Design the container that brings a 10 L water sample home in an open well amidships of a small boat. Datum: the middle of the well's floor; y to port, in mm.
- Well: 175 x 330 at the floor (the long way across the boat), corner radius 8, walls opening by 3 degrees. The deck is 188 up.
- The well's drain lies in the floor, 52 forward on the centre line, and its valve's rim, 16 across, stands 0.9 proud; water under the container must reach the drain.
- Two threaded necks, 44 across with a 31.9 spigot, are welded on afterwards. The fill neck stands upright at y 134, its seat 214 up. The other is for pouring.
- One person lifts it out full by one hand, from above the deck: 100 N, with jerks 200 N.
- Safe for water samples; sun and knocks.
- 150 a year.

A hollow body with a hollow grip, 150 times a year, points to rotational moulding: the tool is cheap and needs no core. HDPE suits the process, is inert to the sample and takes the welded necks.

The body is 174 x 328 mm with a 2 mm wall, 0.6 to 1.2 mm a side inside the well's floor. Ten litres stand some 187 mm high, so the humps above stay mostly air. Outer corners have 18 mm radii, since powder builds an even wall there.

The grip bridges a valley 106 mm wide. The valley's floor is at deck height, and 27 mm stay free under the grip, so fingers get in while the canister stands in its well. The grip flares at both ends, where the load enters the body. Its roots have radii of 3 mm, since powder would build a thin wall in a corner as sharp as 0.8 mm, just where the grip is loaded. The HDPE shrinks on to the tool in the valley, and would hold fast to sides and floor that ran straight along the tool's pull. So they have 1.1 degrees of draft, where at least 1 is needed, and open from the middle forward and aft by up to 1.6 mm a side.

The pouring neck sits on a 45 degree slope at the other end. A shallow gutter, 3 mm high, runs fore and aft under the base and leads water to the drain. It also clears the valve's rim, by 1.6 mm. Both neck bosses are moulded closed and opened with a 32 mm cutter. Their feet have the same 3 mm radii as the grip's roots, for the same even wall.

The part in CadQuery (millimetres):

```python
"""Canister."""

import math
import cadquery as cq

SIDES = (1, -1)  # forward, aft
CAN_LENGTH, CAN_WIDTH, CAN_R, CAN_WALL = 174, 328, 18, 2
CAN_GUTTER, CAN_GUTTER_R = 3, 70  # in its base: it lets water reach the well's drain
CAN_EAVE, CAN_SHOULDER, CAN_TOP, CAN_SLANT = 182, 208, 238, 45  # heights over its base; CAN_SLANT: the pouring neck's tilt in degrees
GRIP_Y, GRIP_HALF, GRIP_FLOOR, GRIP_DROP, GRIP_SECTION, GRIP_FLARE = -3, 53, 188, 2, (26, 21), (20, 10)
VALLEY_DRAFT = 0.02  # how far the valley under the grip opens a side, per mm from the middle: 1.1 degrees
ROOT_R = 3  # at the grip's roots and the feet of the neck bosses; powder builds a thin wall in a sharper corner
NECK_D = 44
NECK_BOSS = 6
NECK_MOUTH = 32
FILL_NECK_Y, POUR_NECK = 134, (-126, 195)


def rounded_rectangle(length, width, radius, out=0):
    return cq.Sketch().rect(length + 2 * out, width + 2 * out).vertices().fillet(radius + out).reset()


def creases(body, least, where=lambda p: True):
    """The edges at which two faces meet at more than least degrees; where picks them by their middles."""
    seen, found = {}, []
    for face in body.faces().vals():
        for edge in face.Edges():
            key = edge.hashCode()
            if key in seen:
                middle = edge.positionAt(0.5)
                angle = seen[key].normalAt(middle).getAngle(face.normalAt(middle))
                if where(middle) and math.degrees(angle) > least:
                    found.append(edge)
            seen[key] = face
    return body.newObject(found)


SLANT = math.radians(CAN_SLANT)
FILL_NECK = cq.Plane((0, FILL_NECK_Y, CAN_SHOULDER), (1, 0, 0), (0, 0, 1))
POUR_NECK_PLACE = cq.Plane((0, *POUR_NECK), (1, 0, 0), (0, -math.sin(SLANT), math.cos(SLANT)))
NECKS = (FILL_NECK, POUR_NECK_PLACE)


def grip_section(y, wall):
    """The canister's grip at y from its middle; it flares into the humps at both ends."""
    width, height = (size + flare * (y / (GRIP_HALF + 8)) ** 4 for size, flare in zip(GRIP_SECTION, GRIP_FLARE))
    place = cq.Location((0, GRIP_Y + y, CAN_TOP - GRIP_DROP - height / 2), (1, 0, 0), 90)
    return rounded_rectangle(width, height, 8, -wall).moved(place)


def canister_body(wall):
    """The closed canister as it leaves its mould; with wall, the room inside it."""
    half, ridge_y = CAN_WIDTH / 2, GRIP_Y + GRIP_HALF + 24
    rise, (pour_y, pour_z) = CAN_TOP - CAN_SHOULDER, POUR_NECK
    front_view = [
        (-half, 0),
        (half, 0),
        (half, CAN_SHOULDER),
        (ridge_y + rise * 0.8, CAN_SHOULDER),
        (ridge_y, CAN_TOP),
        (pour_y + CAN_TOP - pour_z, CAN_TOP),
        (-half, pour_z - half - pour_y),
    ]
    profile = cq.Workplane("YZ", origin=(wall - CAN_LENGTH / 2, 0, 0)).polyline(front_view).close()
    if wall:
        profile = profile.offset2D(-wall, "intersection")
    body = profile.extrude(CAN_LENGTH - 2 * wall)
    for side in SIDES:
        eave = cq.Plane((side * CAN_LENGTH / 2, 0, CAN_EAVE), (0, 1, 0), (side, 0, 1))
        body = body.cut(cq.Workplane(eave).workplane(offset=-wall).rect(1000, 1000).extrude(500))
    body = body.edges("|X").filter(lambda e: abs(e.Center().y - ridge_y - rise * 0.8) < 4).fillet(14 + wall)
    body = creases(body, 5).fillet(CAN_R - wall)

    valley = [
        rounded_rectangle(80, 2 * GRIP_HALF, 18, wall + x * VALLEY_DRAFT).moved(
            cq.Location((x, GRIP_Y, GRIP_FLOOR + 40), (0, 1, 0), 90)
        )
        for x in (-CAN_LENGTH, CAN_LENGTH)
    ]
    body = body.cut(cq.Workplane().placeSketch(*valley).loft(ruled=True))
    gutter = (
        cq.Workplane("YZ", origin=(-CAN_LENGTH, 0, CAN_GUTTER - CAN_GUTTER_R))
        .circle(CAN_GUTTER_R + wall)
        .extrude(2 * CAN_LENGTH)
    )
    body = body.cut(gutter)
    body = creases(body, 5).fillet(6 - wall)

    grip = [grip_section((GRIP_HALF + 8) * k / 4, wall) for k in range(-4, 5)]
    body = body.union(cq.Workplane().placeSketch(*grip).loft())
    for neck in NECKS:
        body = body.union(
            cq.Workplane(neck).workplane(offset=-8).circle(NECK_D / 2 - wall).extrude(NECK_BOSS + 8 - wall)
        )

    def below_rims(p):
        return all(
            neck.toLocalCoords(p).z < NECK_BOSS - wall - 0.5 or (p - neck.origin).Length > NECK_D
            for neck in NECKS
        )

    body = creases(body, 5, below_rims).fillet(ROOT_R + wall)

    # the forward half, in which the valley opens outward, is mirrored to make the aft one
    forward = cq.Workplane().box(CAN_LENGTH, 2 * CAN_WIDTH, 4 * CAN_TOP, centered=(False, True, True))
    body = body.intersect(forward, clean=False)
    return body.union(body.mirror("YZ"), clean=False)


result = canister_body(0).cut(canister_body(CAN_WALL), clean=False)
for neck in NECKS:
    mouth = cq.Workplane(neck).workplane(offset=NECK_BOSS + 1).circle(NECK_MOUTH / 2).extrude(-(CAN_WALL + 3))
    result = result.cut(mouth, clean=False)
```
